The rear half of a lapping machine's guard is a sheet steel hood that swings with the head. Fingers must not get in between its lower edge and a fence that stands round the wheels. This part closes that space.

Datum: x and y from the wheel axis, z from the hood wall's lower edge, in mm.
- The wall is 2 thick. Its outer corners are (52, ±505), (95, ±505), (325, ±260) and (405, ±95).
- The fence is a ring, 400 in inside radius and 2 thick, with its top at z -5. The hood swings level across it.
- The front half of the guard has a like edge that ends at x = 38 and swings away.
- Openings may be 6 wide at most.
- Coolant splashes it. The guard's weight is carried elsewhere.
- Forty a year.

The hood sweeps over the fence with 5 mm to spare, so nothing may hang below the wall's edge. The sill is a flat 2 mm sheet inside the wall, flush with that edge. That leaves the 5 mm above the fence, which is under the 6 mm allowed.

Its outline follows the wall's inner face, to which it is welded. The opening has a radius of 397 mm, so the sill reaches 3 mm past the fence's inner face and covers its top even if the head stops a little off centre. At the back this leaves a strip only 6 mm wide, which the wall supports along its length.

Toward the front half the sill runs on to x = 42, past the end of the wall. That leaves a 4 mm gap for the swinging part. DC01 suits the weld to the hood, and both are coated together. One laser cut makes the whole shape.

CAD program (FreeCAD, mm):

```python
"""Hood sill."""

import FreeCAD as App
import Part
from FreeCAD import Vector

SHEET = 2
MODULE = 6
INNER_PINS = 45
CARRIER_TEETH = 40
OUTER_PINS = INNER_PINS + 2 * CARRIER_TEETH
OUTER_R = MODULE * OUTER_PINS / 2
FENCE_R = OUTER_R + 25
VISOR_R = 505
VISOR_END = 38
HOOD_START = 52
HOOD_HALF = [(HOOD_START, VISOR_R), (95, VISOR_R), (325, 260), (405, 95)]
HOOD_PLAN = [(x, -y) for x, y in HOOD_HALF] + HOOD_HALF[::-1]
GUARD_SILL_BORE = 2 * FENCE_R - 6
GUARD_SILL_GAP = 4


def inner_corners(path, t):
    """The corners of the inner face of a sheet folded along path; t lies to the left."""
    points = [Vector(x, y, 0) for x, y in path]
    ways = [(b - a).normalize() for a, b in zip(points, points[1:])]
    corners = []
    for point, before, after in zip(points, ways[:1] + ways, ways + ways[-1:]):
        mitre = Vector(-before.y - after.y, before.x + after.x, 0) * (t / (1 + before.dot(after)))
        corners.append(point + mitre)
    return corners


start = VISOR_END + GUARD_SILL_GAP
corners = inner_corners([(start, -VISOR_R), *HOOD_PLAN[1:-1], (start, VISOR_R)], SHEET)
sill = Part.Face(Part.makePolygon(corners + corners[:1])).extrude(Vector(0, 0, SHEET))

# The upright edges at the folds, without the two at the ends
folds = [e for e in sill.Edges
         if abs(e.CenterOfMass.z - SHEET / 2) < 1e-3 and e.CenterOfMass.x > start + 1]
sill = sill.makeFillet(SHEET, folds)

result = sill.cut(Part.makeCylinder(GUARD_SILL_BORE / 2, SHEET))
Part.show(result)
```
